Two pairs of scissor arms cross at mid-length under a lift deck and turn on each other there. One part is to join both crossings and keep them on one axis. Distances are from the cart's middle plane, the same on both sides.
- Inner arm from 94 to 104 mm, with a boss on it out to 131.5 mm, bore 20.2 mm.
- Outer arm from 132 to 142 mm. The arms' holes at the crossings are 20 mm.
- Each crossing passes up to 2.5 kN between its arms, while they swing through about 100 degrees relative to each other.
- Nothing may reach beyond 155 mm, short of the rails.
- The arms must not spread, and the joint must come apart for service. Indoor damp and dust. Yearly need: 300.

One shaft right through keeps the two crossings in line by itself, where two stub pins would depend on the welding. The load is light: 2,500 N over a 20 mm section is 8 MPa in shear, and 12.5 MPa of pressure in a 10 mm arm. Bending asks the most: the boss is bored wider than the arms, so the load can pass from mid-arm to mid-arm, 38 mm apart. That is 95 N m, or 123 MPa in the 19.9 mm shaft, and C45 yields above 300 MPa. The diameter therefore follows the holes.

It is made from C45 bright bar, 292 mm long, so it ends 146 mm from the middle and stays clear of the rails. It is ground to 19.9 mm, which leaves about 0.1 mm of play in the arms, and zinc plated against damp.

Each end has a groove 19 mm in diameter and 1.3 mm wide for a standard 20 mm circlip. The grooves begin 142.3 mm from the middle, just past the outer arm, so the arms cannot spread but are not pinched. With no head on either end, the shaft can be driven out from either side.

The part in CadQuery (millimetres):

```python
"""Centre shaft."""

import cadquery as cq

ARM_T = 10
OUTER_Y = 132
SHAFT_D = 20
CIRCLIP = {10: (9.6, 1), 16: (15.2, 1), 20: (19, 1.2), 44: (41.5, 1.75)}  # DIN 471: groove, thickness
CENTRE_GRIP = 2 * (OUTER_Y + ARM_T)
SHAFT_CLIP = CENTRE_GRIP / 2 + 0.3, CENTRE_GRIP / 2 + 0.4 + CIRCLIP[SHAFT_D][1]

shaft = (
    cq.Workplane("XY")
    .circle((SHAFT_D - 0.1) / 2)
    .extrude(SHAFT_CLIP[1] + 2.4, both=True)
    .faces("<Z or >Z")
    .edges()
    .chamfer(0.5)
)

groove = (
    cq.Workplane("XY")
    .workplane(offset=SHAFT_CLIP[0])
    .circle(SHAFT_D / 2 + 1)
    .circle(CIRCLIP[SHAFT_D][0] / 2)
    .extrude(SHAFT_CLIP[1] - SHAFT_CLIP[0])
)

result = shaft.cut(groove).cut(groove.mirror("XY"))
```
